A drop-in liquid tank stands on two aluminium rails and must lock itself down as it is lowered; a thumb frees it. Measure from the point on the rail's flat top below the tank's wall. A plastic catch on that wall has a pad 3 mm thick, up to 80 mm high. From the pad a barb 14 mm wide stands out 6 mm, ramped below, with a level ledge on top at 70 mm. The rail has two M4 threads 12 mm apart, 14 mm out from the wall. In a bounced landing the tank pulls up with 250 N at each of its two catches. It may shift nearly 3 mm sideways. Crop chemicals splash everything. We need 20,000 a year.

Locking by itself and opening by thumb suggest one bent spring with no pivot. I stamp it from 0.8 mm stainless 301 strip, 30 mm wide, with a foot on the rail and a leaf up the catch's pad.

The barb snaps into a window. Its ledge then pulls along the leaf, so load can't push the leaf open. The window is 20 mm wide for the 14 mm barb, which allows the tank's shift, and its top edge clears the ledge by 0.8 mm so that it always shuts. The 5 mm straps beside it see 250 / 8 = 31 MPa.

The foot is the weak place. From leaf to screw head is 6.8 mm, so 250 × 6.8 / 3.2 = 530 MPa, which hard spring strip bears and soft sheet wouldn't. The bend's inside radius is four thicknesses. The model shows the leaf as fitted, upright on the pad; bent so, it would touch the pad without pressing. Hard strip springs back several degrees, so the tool must bend it past square; once released, the bend must rest 2° short of square, so that the free leaf leans 80 × tan 2° = 2.8 mm toward the tank at the pad's top. Pressed upright, it adds about 100 MPa at the foot, 630 MPa in all, which hard strip still bears.

Above 80 mm a 20 mm tab leans out 30° for the thumb. The corners are rounded to 4 mm.

The model, in FreeCAD:

```python
"""Tank latch, drawn as fitted, with its leaf upright. Free, the leaf leans 2° toward the tank, so it presses on the catch's pad. The barb bears in the leaf's own plane, where a pull cannot open it; a thumb pushes the tab away."""

import math
import FreeCAD as App
import Part
from FreeCAD import Vector

CLEAR = {3: 3.4, 4: 4.5, 5: 5.5, 6: 6.6}
TANK_LATCH_W, TANK_LATCH_T, TANK_LATCH_R, TANK_LATCH_FOOT, TANK_LATCH_KNEE = 30, 0.8, 3.2, 22, 80
TANK_LATCH_SCREWS, TANK_LATCH_CORNER, TAB_L, TAB_LEAN = [(x, 14) for x in (-6, 6)], 4, 20, 30
LEDGE_Z, LEDGE_GAP, LATCH_WINDOW, LATCH_WINDOW_R = 70, 0.8, (20, 15), 1.2
CATCH_PAD_T = 3
X, Y, Z = Vector(1, 0, 0), Vector(0, 1, 0), Vector(0, 0, 1)


def tan(degrees):
    return math.tan(math.radians(degrees))


def polar(centre, radius, degrees):
    """A point around centre in the YZ plane, with the angle taken from +Y toward +Z."""
    a = math.radians(degrees)
    return centre + Y * (radius * math.cos(a)) + Z * (radius * math.sin(a))


def bend(centre, radius, start, end):
    points = [polar(centre, radius, a) for a in (start, (start + end) / 2, end)]
    return Part.Arc(*points).toShape()


def round_corners(sheet, radius):
    """Round the corners of a sheet, whose edges are as long as it is thick."""
    corners = [e for e in sheet.Edges if abs(e.Length - TANK_LATCH_T) < 0.01]
    return sheet.makeFillet(radius, corners)


LATCH_WINDOW_Z = LEDGE_Z + LEDGE_GAP - LATCH_WINDOW[1] / 2

t, face, back = TANK_LATCH_T, CATCH_PAD_T, CATCH_PAD_T + TANK_LATCH_T
inner_r, outer_r = TANK_LATCH_R, TANK_LATCH_R + t
x0 = -TANK_LATCH_W / 2

# Each bend's inner and outer arcs share a centre
heel = Vector(x0, back + inner_r, outer_r)
knee = Vector(x0, back + inner_r, TANK_LATCH_KNEE - outer_r * tan(TAB_LEAN / 2))
tab_outer = polar(Vector(x0, face, TANK_LATCH_KNEE), TAB_L, 90 - TAB_LEAN)
tab_inner = polar(tab_outer, t, -TAB_LEAN)

outer_heel = bend(heel, outer_r, 270, 180)
outer_knee = bend(knee, outer_r, 180, 180 - TAB_LEAN)
inner_knee = bend(knee, inner_r, 180 - TAB_LEAN, 180)
inner_heel = bend(heel, inner_r, 180, 270)
foot_bottom, foot_top = Vector(x0, TANK_LATCH_FOOT, 0), Vector(x0, TANK_LATCH_FOOT, t)

strip = Part.Wire([
    Part.makeLine(foot_bottom, polar(heel, outer_r, 270)),
    outer_heel,
    Part.makeLine(polar(heel, outer_r, 180), polar(knee, outer_r, 180)),
    outer_knee,
    Part.makeLine(polar(knee, outer_r, 180 - TAB_LEAN), tab_outer),
    Part.makeLine(tab_outer, tab_inner),
    Part.makeLine(tab_inner, polar(knee, inner_r, 180 - TAB_LEAN)),
    inner_knee,
    Part.makeLine(polar(knee, inner_r, 180), polar(heel, inner_r, 180)),
    inner_heel,
    Part.makeLine(polar(heel, inner_r, 270), foot_top),
    Part.makeLine(foot_top, foot_bottom),
])
latch = Part.Face(strip).extrude(X * TANK_LATCH_W)
latch = round_corners(latch, TANK_LATCH_CORNER)

width, height = LATCH_WINDOW
window = Part.makeBox(width, t, height, Vector(-width / 2, face, LATCH_WINDOW_Z - height / 2))
latch = latch.cut(round_corners(window, LATCH_WINDOW_R))

for x, y in TANK_LATCH_SCREWS:
    latch = latch.cut(Part.makeCylinder(CLEAR[4] / 2, t, Vector(x, y, 0)))

result = latch
Part.show(result)
```
